Between its rollers our pool robot has a vibrating scrubber, and you have its soft part. A carrier shakes it 1 mm each way along x, the direction of travel, at 47 Hz.

Heights are above the pool floor, in mm. The carrier's flat underside is at z 30.7 and its top at 33.2. On the centreline it has six 4 mm holes, at y ±25, ±65 and ±105. Above them there is free room up to z 36. The part hangs through a slot 15 wide and 246 long, whose edges lie between z 28 and 30.5, and must never touch them.

It has to wipe tiles, concrete and liner without scratching, keep contact with the floor while the robot runs both ways, and be replaceable by hand. Chlorinated water, 10 to 35 °C. 20,000 a year.

Soft contact in both directions suggests two blades, splayed alike, in one TPE moulding. They run across the travel, so the shaking moves them square to their length. Each thins from 1.8 mm near the root to 1 mm at the tip, and bends there: the tips reach 0.5 mm below floor level, which keeps them in contact.

At the slot the outer faces stand about 3.7 mm from the middle. With 1 mm of stroke, 7.5 - 3.7 - 1 = 2.8 mm stay free. The ends slope in, from 242 mm at the top to about 220 at the tips.

Six 3.9 mm pegs with tapered 4.8 mm heads button through the carrier's holes, so no screw or glue is needed. The heads are 2 mm high and end 0.8 mm below the limit. They are soft enough to strip out of the cavity, which saves slides in the tool.

CAD program (FreeCAD, mm):

```python
"""Brush. Two splayed blades, buttoned to the carrier."""

import math
import FreeCAD as App
import Part
from FreeCAD import Vector

WALL = 2.5  # of the moulded shells
PLATE_Z = 21
CHANNEL_Z = 28
BRUSH_Y, BRUSH_TIP = 121, -0.5  # the thin blades bend against the floor


def tan(degrees):
    return math.tan(math.radians(degrees))


def mirrored(half):
    """A half outline and its mirror image in the first coordinate, as one run of points."""
    return [*half, *[(-p[0], *p[1:]) for p in half[::-1] if p[0]]]


def prism(points, length):
    """A closed outline through the points, extruded along the vector length."""
    return Part.Face(Part.makePolygon(points + points[:1])).extrude(length)


CARRIER_Z = CHANNEL_Z + WALL + 0.2
BRUSH_PEGS = [(0, y) for y in (-105, -65, -25, 25, 65, 105)]
BRUSH_BLADE = [(3.6, CARRIER_Z), (3.7, CHANNEL_Z - 3), (6.6, BRUSH_TIP), (5.6, BRUSH_TIP), (1.9, CHANNEL_Z - 3), (1.2, CHANNEL_Z)]
BRUSH_END = [(BRUSH_Y, CARRIER_Z + 1), (BRUSH_Y - 0.5, PLATE_Z + 3), (BRUSH_Y - 11.5, BRUSH_TIP - 1)]

brush = prism([Vector(x, -BRUSH_Y, z) for x, z in mirrored(BRUSH_BLADE)], Vector(0, 2 * BRUSH_Y, 0))
brush = brush.common(prism([Vector(-9, y, z) for y, z in mirrored(BRUSH_END)], Vector(18, 0, 0)))

pegs = []
for x, y in BRUSH_PEGS:
    pegs.append(Part.makeCylinder(3.9 / 2, WALL + 0.5, Vector(x, y, CARRIER_Z - 0.5)))
    pegs.append(Part.makeCone(4.8 / 2, 4.8 / 2 - 2 * tan(20), 2, Vector(x, y, CARRIER_Z + WALL)))

result = brush.multiFuse(pegs).removeSplitter()
Part.show(result)
```
